Beside each belt of the treadmill the patient or therapist needs a firm place to stand. Design that board; left and right are to be the same piece.

Measure y from the machine's centre line and x from its mid-length. All supports are level. A beam lies under y = 566 to 648 as far as x = ±688. Screwed on from underneath with M6 are arms 50 mm wide along y = 591, reaching to x = ±1,085, with screws at x = ±780, ±900 and ±1,020; and brackets at x = ±300, reaching to y = 763, with screws at y = 673 and 748. The belt's edge runs at y = 503. Round sockets of 55 mm rise through the board at x = ±715.5, y = 645.

It carries 1,500 N anywhere. The top must be smooth, without screw heads. Keep within y = 950 and x = ±1,200. 50 a year.

A smooth top means blind threads from below, so the plate must be thick enough to hold them. 12 mm of 6061-T6 takes M6 holes 11 mm deep, and a steel plate of that thickness would weigh nearly three times as much.

The board is 2,300 mm long and starts at y = 510, 7 mm clear of the belt. It reaches y = 910 along the middle and tapers to 805 at the ends. A free corner is the worst place to stand: 1,500 N acts about 193 mm beyond the arm's tip, on some 260 mm of plate, which gives 46 MPa.

Holes of 58 mm clear the sockets. The outline is symmetrical about mid-length, so one piece turned round serves both sides.

The laser cuts the outline and the socket holes. The ten threads are made from below on the router. Their holes are milled flat, because only 1 mm of plate is left above them and the 1.5 mm point of a 5 mm drill would pierce the top. The board is then powder-coated. A plain coat is slippery under a wet sole, and the board tilts by up to 10° with the treadmill, so the whole top gets a second coat, an anti-slip paint with fine grit in it. It is to be of class R11 to DIN 51130, which means that a shoe holds on an oiled slope of more than 19°. Smooth here means that nothing stands up to catch a foot, and fine grit keeps the top even. The underside stays plain, so that it seats flat on the arms and brackets.

The part in CadQuery (millimetres):

```python
"""Footboard. Its y runs outward from its inner edge, which lies 510 from the machine's centre line; z = 0 is its underside."""

import cadquery as cq

BEAM_OUT = 640
BEAM_X = 680
BEAM_PLATE_T = 8
OUTRIGGER_Y = 591
FOOTBOARD_X, FOOTBOARD_KINK, FOOTBOARD_IN, FOOTBOARD_END, FOOTBOARD_OUT, FOOTBOARD_T = 1150, 580, 510, 805, 910, 12
BRACKET_X = 300
BRACKET_SCREWS = (25, 100)
OUTRIGGER_SCREW_X = (780, 900, 1020)
FOOTBOARD_THREAD = 11
POST_Y = 645
COLLAR_D = 55
SIDES = (-1, 1)
BEAM_FACE = BEAM_OUT + BEAM_PLATE_T
POST_X = BEAM_X + BEAM_PLATE_T + COLLAR_D / 2
FOOTBOARD_SCREWS = [*((s * BRACKET_X, BEAM_FACE + y) for s in SIDES for y in BRACKET_SCREWS), *((s * x, OUTRIGGER_Y) for s in SIDES for x in OUTRIGGER_SCREW_X)]


half = [(FOOTBOARD_X, FOOTBOARD_IN), (FOOTBOARD_X, FOOTBOARD_END), (FOOTBOARD_KINK, FOOTBOARD_OUT)]
outline = [(x, y - FOOTBOARD_IN) for x, y in half] + [(-x, y - FOOTBOARD_IN) for x, y in reversed(half)]

board = (
    cq.Workplane("XY")
    .polyline(outline)
    .close()
    .pushPoints([(k * POST_X, POST_Y - FOOTBOARD_IN) for k in SIDES])
    .circle((COLLAR_D + 3) / 2)
    .extrude(FOOTBOARD_T)  # the top gets an anti-slip coat with fine grit, R11, over the powder coat
    .edges("|Z and (<X or >X)")
    .fillet(8)
)
screw_holes = (
    cq.Workplane("XY")
    .pushPoints([(x, y - FOOTBOARD_IN) for x, y in FOOTBOARD_SCREWS])
    .circle(6 / 2)
    .extrude(FOOTBOARD_THREAD)
)

result = board.cut(screw_holes)
```
